- Carries the magnets under one drive module of a wall-climbing crawler and closes their field at the back.
- Datum: middle of the wheel axle; x along it, y rearward, z away from the wall.
- Above: the gear housing's underside at z −69, with a 1 mm shim.
- Beside: two plates, inner faces at x ±44, reaching down to z −92. Upright slots take M8 screws at y −11, 8 and 27, z −82.
- Below: magnet blocks covering 117 × 182 mm, centred on y 16, backs at z −101. M5 screws on a 3 × 3 grid of 39 mm, same centre.
- A welded can comes up round the magnets: 120 × 188 mm inside, centred on y 16, rim at z −93. M3 screws in its sides at y −54, 16 and 86, z −97.
- A handling jig bolts on from the front with two M8 screws at x ±35, z −80.
- Pull towards the wall: up to 5.6 kN. Wet surroundings.
- 120 a year.

The piece has to carry flux as well as load, so it is mild steel, milled from a block and nickel-plated 15 µm against the wet.

Two widths are asked for, which gives a stepped block. The lower plate is 119 × 186 × 8 mm and fills the can's mouth with 0.5 mm a side and 1 mm at each end, for a welded can is never quite true. Its top lies 1 mm under the side plates' feet. The upper part, 87.8 × 140 × 23 mm, slides between the plates with 0.1 mm a side. The top and bottom edges have 1 mm chamfers as lead-ins.

Six M8 screws clamp it between the plates. As the slots are upright, friction carries the pull: 5,600 / 6 = 930 N a screw on average. The magnets pull 8 mm behind the screws' middle, which adds 5,600 × 8 / (4 × 19) = 590 N at each of the rear pair: 1,520 N. At a friction of 0.15 that takes 10 kN of clamping, 62% of what makes an M8 screw of stainless A2-70 yield. The threads of these six are 16 mm deep, the jig's two 14 and the nine M5 threads 10.5, and the holes miss each other. At the front a notch of 52 × 14 mm leaves two lugs, which take the jig's screws.

CAD program (CadQuery, mm):

```python
"""Magnet yoke."""

import cadquery as cq

PITCH = {3: 0.5, 4: 0.7, 5: 0.8, 6: 1, 8: 1.25, 10: 1.5, 12: 1.75, 20: 2.5}  # ISO 261 coarse
SLIP, RAMP = 0.2, 1  # play and lead-in of what slides in between the side plates
CASE_W = 88
CASE_BOTTOM = -69
SHIM_T, YOKE_L, YOKE_LUG_W, YOKE_NOTCH_Y, YOKE_LUG_Z = 1, 140, 18, -56, -80
YOKE_STEP, YOKE_BOTTOM = -93, -101
YOKE_SCREWS = [(y, -82) for y in (-11, 8, 27)]
MAGNET_Y = 16  # the magnets pull behind the axle, which presses the crawler's rear to the wall
MAGNET_W = 39
MAGNET_END = 91
MAGNET_SCREW, MAGNET_SCREW_Y = 5, 39
MAGNET_HOLES = [(k * MAGNET_W, MAGNET_Y + j * MAGNET_SCREW_Y) for k in (-1, 0, 1) for j in (-1, 0, 1)]
CAN_W = 120
CAN_PLAY = 0.5
BASE_W, BASE_L = CAN_W - 2 * CAN_PLAY, 2 * (MAGNET_END + 2)
CHEEK_HOLES = [(y, -97) for y in (-70, 0, 70)]


def tapped(body, face, points, into, d, depth):
    """A blind thread, with its core hole three pitches deeper; into is the side of the face's plane it goes to."""
    pitch = PITCH[d]
    places = face.pushPoints(points)
    thread = places.circle(d / 2).extrude(into * depth)
    bore = places.circle(core(d, pitch) / 2).extrude(into * (depth + 3 * pitch))
    return body.cut(thread).cut(bore)


def core(d, pitch):
    return round(d - pitch + 0.01, 1)


half, top, lug = (CASE_W - SLIP) / 2, CASE_BOTTOM - SHIM_T, CASE_W / 2 - YOKE_LUG_W

base = (
    cq.Workplane("XY", origin=(0, MAGNET_Y, YOKE_BOTTOM))
    .rect(BASE_W, BASE_L)
    .extrude(YOKE_STEP - YOKE_BOTTOM)
)
block = cq.Workplane("XY", origin=(0, 0, YOKE_STEP)).rect(2 * half, YOKE_L).extrude(top - YOKE_STEP)
notch = (
    cq.Workplane("XY", origin=(0, (YOKE_NOTCH_Y - BASE_L) / 2, YOKE_STEP))
    .rect(2 * lug, YOKE_NOTCH_Y + BASE_L)
    .extrude(top - YOKE_STEP)
    .edges("|Z")
    .fillet(6.5)
)
yoke = base.union(block.cut(notch)).faces("<Z or >Z").edges().chamfer(RAMP)

yoke = tapped(yoke, cq.Workplane("XY", origin=(0, 0, YOKE_BOTTOM)), MAGNET_HOLES, 1, MAGNET_SCREW, 10.5)
for s in (-1, 1):
    yoke = tapped(yoke, cq.Workplane("YZ", origin=(s * half, 0, 0)), YOKE_SCREWS, -s, 8, 16)
    yoke = tapped(yoke, cq.Workplane("YZ", origin=(s * BASE_W / 2, MAGNET_Y, 0)), CHEEK_HOLES, -s, 3, 6)
jig_holes = [(s * (lug + YOKE_LUG_W / 2), YOKE_LUG_Z) for s in (-1, 1)]  # take the jig that handles the magnet unit
yoke = tapped(yoke, cq.Workplane("XZ", origin=(0, -YOKE_L / 2, 0)), jig_holes, -1, 8, 14)

result = yoke
```
